- Thin flags hold two wafers apart in a vacuum bonder. This part carries one flag along a track and lets an actuator draw it out.
- Datum: top of the track plate is z 0; the flag's post is at x 0 when pushed in; x points outward.
- Track plate: stainless, 1.5 mm thick, slot from x −3 to 10.5, 5.15 mm wide, corners R1.5. The slot's ends limit travel to 6.5 mm.
- The post stands at z 0; its M2.5 screw reaches z −3.
- A friction leaf needs a 0.6 mm gap under the plate.
- Actuator: 6 mm ball, centre at x 5.5, z −7. It swings out 4.9 mm, must draw the flag 4.5 mm and return without it. The track is lowered over it.
- A fixed ring lies at z −10.
- Worst pull: 39 N × 56/68.5 (lever) = 32 N.
- Vacuum, no grease, beside a 550 °C heater.
- 75 a year.

The flag has to slide, stop at both ends, and be pulled in one direction only. I mill the slider from aluminium bronze, which runs dry on stainless steel without galling.

A neck 7 mm long and 5 mm wide runs in the slot: 13.5 − 7 gives the 6.5 mm of travel. It is 2.1 mm high, the plate plus the leaf's gap. Below it a 9 mm wide foot carries the leaf and can't pass up through the slot.

The hook's inner face stands at x 8.9, 0.4 mm outside the ball, so 4.9 mm of swing draws the flag 4.5 mm. Nothing hangs down on the ball's inner side, and the foot clears its top by 0.4 mm, so the ball goes back alone. The hook reaches z −9.1, past the ball's centre but clear of the ring. A 1 mm chamfer inside its toe guides it over the ball.

The 1.5 mm foot is the weakest section: 32 N × 4.15 mm / 3.4 mm³ = 39 MPa, which is low for this bronze.

The model, in OpenSCAD:

```openscad
// Flag slider.

$fn = 96;
eps = 0.01;

FLAG_R = 88.5;
SLIDER_W = 5;
SLIDER_X = [-3, 4];
SLIDER_FOOT_W = 9;
SLIDER_FOOT_T = 1.5;
HOOK_T = 3;
HOOK_H = 7;
HOOK_LEAD = 1;
HOOK_PLAY = 0.4;
FLAG_GUIDE_T = 1.5;
FLAG_SPRING_H = 0.6;
SLIDER_FOOT_Z = -FLAG_GUIDE_T - FLAG_SPRING_H;
PULLER_R = 94;
LEVER_D = 6;

module bore(d, z0, z1) {
    translate([0, 0, z0 - eps])
        cylinder(d = d, h = z1 - z0 + 2 * eps);
}

// A box with upright edges of radius r; xs is a pair of limits, w a width about the middle.
module block(xs, w, z0, z1, r) {
    translate([0, 0, z0])
        linear_extrude(z1 - z0)
            offset(r) offset(delta = -r)
                translate([xs[0], -w / 2])
                    square([xs[1] - xs[0], w]);
}

// Runs in the guide's slot. Its hook drops outside the puller's ball, which draws the flag and goes back without it
under = SLIDER_FOOT_Z;
hook = PULLER_R - FLAG_R + LEVER_D / 2 + HOOK_PLAY;
sole = under - SLIDER_FOOT_T;
toe = under - HOOK_H;
side = [
    [-4, under],
    [-4, sole],
    [hook, sole],
    [hook, toe + HOOK_LEAD],
    [hook + HOOK_LEAD, toe],
    [hook + HOOK_T, toe],
    [hook + HOOK_T, under]
];

module slider() {
    difference() {
        union() {
            block(SLIDER_X, SLIDER_W, under - eps, 0, r = 1.5);
            rotate([90, 0, 0])
                linear_extrude(SLIDER_FOOT_W, center = true)
                    polygon(side);
        }
        bore(2.5, sole, 0);
    }
}

slider();
```
